- Seat for the head of a terminal bolt on the back of a cast brass tab, on an outdoor fuse.
- Datum: the bolt's axis, square to the tab.
- The tab is 20 mm wide and 6 mm thick; its end lies 9 mm beyond the axis.
- M8 bolt; its head is 13 mm across flats and 5.3 mm high. It is screwed tight through the tapped tab, with this part trapped between.
- The part may be fitted either way round, so it must clear both the tab's edges and a socket on the bolt's head.
- The line current enters on the tab's other face, through a cable lug held there by a nut on the same bolt.
- Rain, with brass and zinc-coated steel alongside.
- Two per product: 40,000 a year.

Trapped under a bolt head against brass, the part carries no line current, but it should sit well with its neighbours in the wet. Copper does with the brass, and its joint faces can be tinned. It doesn't with the bolt's zinc, which rain eats away beside copper as it does beside the brass tab, and tin hardly slows that. A stainless steel bolt of the same size ends it, if the nut and washers on it are stainless steel too, with grease on the thread so that they don't seize.

It is a small channel, 20 mm long and 29.5 mm wide, folded from 2.5 mm strip. The inside is 24.5 mm wide, and that one width serves both ways of fitting. With the flanges toward the tab, they straddle its 20 mm with about 2 mm on each side and keep the channel from turning far. With the flanges away from it, the bolt's head lies between them with room for a socket.

The flanges stand 8 mm high overall and stiffen the seat. With the flanges toward the tab they reach 5.5 mm up its 6 mm edges and end 0.5 mm below the face that takes the cable lug. At 9 mm overall they would stand 0.5 mm proud of that face, and a lug turned across the tab would ride on them and not on the brass. A 9 mm hole passes the bolt freely. The inside bend radius is 2 mm, which soft copper takes easily. At 40,000 a year a progressive die pierces, folds and parts it.

The model, in OpenSCAD:

```openscad
// Terminal clamp.

$fn = 96;

M8_HOLE = 9;
CLAMP_L = 20;
CLAMP_W = 29.5;
CLAMP_H = 8;  // keeps the flanges below the cable lug's face on the 6 mm tab
CLAMP_T = 2.5;
CLAMP_R = 2;  // inside bend radius
eps = 0.01;

// An upright section with a flat top and two rounded bottom corners.
module trough(width, bottom, top, radius) {
    intersection() {
        hull() {
            for (side = [-1, 1])
                translate([side * (width / 2 - radius), bottom + radius])
                    circle(radius);
            translate([-width / 2, bottom + radius])
                square([width, top - bottom - radius]);
        }
        translate([-width / 2, bottom])
            square([width, top - bottom]);  // the circles may reach above the top
    }
}

// The edge view of the bent sheet.
module strip() {
    difference() {
        trough(CLAMP_W, 0, CLAMP_H, CLAMP_R + CLAMP_T);
        trough(CLAMP_W - 2 * CLAMP_T, CLAMP_T, CLAMP_H + eps, CLAMP_R);
    }
}

difference() {
    rotate([90, 0, 90])
        linear_extrude(CLAMP_L, center = true)
            strip();
    translate([0, 0, -eps])
        cylinder(h = CLAMP_T + 2 * eps, d = M8_HOLE);
}
```
